Motor leads leave a robot's elbow through a rubber grommet, which this part has to hold down and squeeze.

All is centred on the hole's axis, with heights from the boss face on the casting. The face is just under 51 mm across inside its rounded edge and has four M4 threads on a 41 mm circle. The grommet's foot lies on it, 50 mm across and 2.5 mm thick when free, with holes for the screws. It seals when squeezed to 2 mm. Above the foot is a neck 22 mm across, and from a height of 4 mm a dome 29 mm across.

The leads are already laid, with plugs on their ends that pass a 30 mm hole but not the grommet. The grommet itself is slit and closes round them. For repairs everything must come off again without cutting a lead. It sees dust and some spatter. Two identical pieces go into each robot, 4,000 a year.

A closed ring could get past neither the dome nor the plugs, so the piece is half a ring. The second half is the same piece turned round, and a gap of 0.2 mm between the two keeps them from jamming.

The thickness follows from the grommet: between the squeezed foot at 2 mm and the dome at 4 mm there is room for 2 mm of sheet. The outside is 50 mm, like the foot, so the rubber is pressed over its whole width. The hole is 21 mm and bites half a millimetre into the neck all round, which closes the grommet's slit on the leads.

Each half has two 4.5 mm holes, a quarter turn apart, and so can't swing. Mild steel S235 is stiff enough at this size. The outline is cut by laser, the edges are rounded by tumbling so that they don't cut the rubber, and powder coating keeps off rust.

The model, in FreeCAD:

```python
"""Lead flange. z = 0 is its underside, which lies 2 mm above the boss face."""

import math
import FreeCAD as App
import Part
from FreeCAD import Vector


def polar(radius, angle, centre=(0, 0)):
    return centre[0] + radius * math.cos(math.radians(angle)), centre[1] + radius * math.sin(math.radians(angle))


def ring(circle, count, start=0, centre=(0, 0)):
    return [polar(circle / 2, start + 360 * k / count, centre) for k in range(count)]


CLEAR = {3: 3.4, 4: 4.5, 5: 5.5, 6: 6.6, 8: 9, 10: 11, 12: 13.5}
MOTOR_LEAD_D = 11
SPLIT_GAP = 0.2
LEAD_FLANGE_D, LEAD_FLANGE_CIRCLE, LEAD_FLANGE_SHEET = 50, 41, 2
MOTOR_GROMMET = (MOTOR_LEAD_D - 1, 22, 29)  # bore, neck, dome; the wires are potted in their sleeve where it grips them


def lead_flange_blank():
    """Half a ring, split along y."""
    x = SPLIT_GAP / 2
    outer = LEAD_FLANGE_D / 2
    inner = (MOTOR_GROMMET[1] - 1) / 2
    y_outer = math.sqrt(outer**2 - x**2)
    y_inner = math.sqrt(inner**2 - x**2)
    edges = [
        Part.Arc(Vector(x, -y_outer, 0), Vector(outer, 0, 0), Vector(x, y_outer, 0)).toShape(),
        Part.LineSegment(Vector(x, y_outer, 0), Vector(x, y_inner, 0)).toShape(),
        Part.Arc(Vector(x, y_inner, 0), Vector(inner, 0, 0), Vector(x, -y_inner, 0)).toShape(),
        Part.LineSegment(Vector(x, -y_inner, 0), Vector(x, -y_outer, 0)).toShape(),
    ]
    return Part.Face(Part.Wire(edges))


flange = lead_flange_blank().extrude(Vector(0, 0, LEAD_FLANGE_SHEET))
for x, y in ring(LEAD_FLANGE_CIRCLE, 4, 45):
    if x > 0:
        flange = flange.cut(Part.makeCylinder(CLEAR[4] / 2, LEAD_FLANGE_SHEET + 2, Vector(x, y, -1)))

result = flange
Part.show(result)
```
